At the end of its outward stroke, an air slide is stopped by two collars that run up against the rear of its aluminium body. Put something soft between each collar and the body.

It sits on a 12 mm shaft, in front of a collar 28 mm across, and travels with it. It must stay against the collar but still slide along when the stroke is reset. Where it strikes, the shaft leaves the body through a bush 14 mm outside, in a mouth of 14.6 mm; the bush must not be hit.

The slide brings 0.07 J, with up to 314 N of air force behind it, and one side may have to take it all. The shaft lies 17 mm above the base plate. Dry and dusty, 5 to 50 °C. Quantity: 4,000 a year.

A ring of moulded TPU does this without any fastening. Its hole is 11.6 mm, so it grips the 12 mm shaft with about 3% of stretch, yet a hand can push it along.

The outside is 28 mm, the same as the collar, and it clears the base by 3 mm. The thickness of 6.5 mm gives it depth to squash under the blow; how far it gives is to be tested.

The striking face has a recess 18 mm across and 1 mm deep. It clears the 14.6 mm mouth all round, so the blow lands on the body and not on the bush. A small chamfer at the hole helps the ring onto the shaft. The mould parts at the striking face.

The part in FreeCAD (millimetres):

```python
"""Stop bumper. Striking face on z = 0; its recess keeps it off the bushing."""

import FreeCAD as App
import Part
from FreeCAD import Vector

EDGE = 0.3
COLLAR_D = 28
STOP_T, STOP_RECESS_D, STOP_RECESS = 6.5, 18, 1
STOP_BORE = 11.6  # grips the shaft

bumper = Part.makeCylinder(COLLAR_D / 2, STOP_T)
bumper = bumper.cut(Part.makeCylinder(STOP_RECESS_D / 2, STOP_RECESS + 1, Vector(0, 0, -1)))
bumper = bumper.cut(Part.makeCylinder(STOP_BORE / 2, STOP_T + 2, Vector(0, 0, -1)))

# Mouth of the bore, on the floor of the recess
mouth = [
    e for e in bumper.Edges
    if isinstance(e.Curve, Part.Circle)
    and abs(e.Curve.Radius - STOP_BORE / 2) < 1e-4
    and abs(e.CenterOfMass.z - STOP_RECESS) < 1e-4
]
bumper = bumper.makeChamfer(EDGE, mouth)

result = bumper
Part.show(result)
```
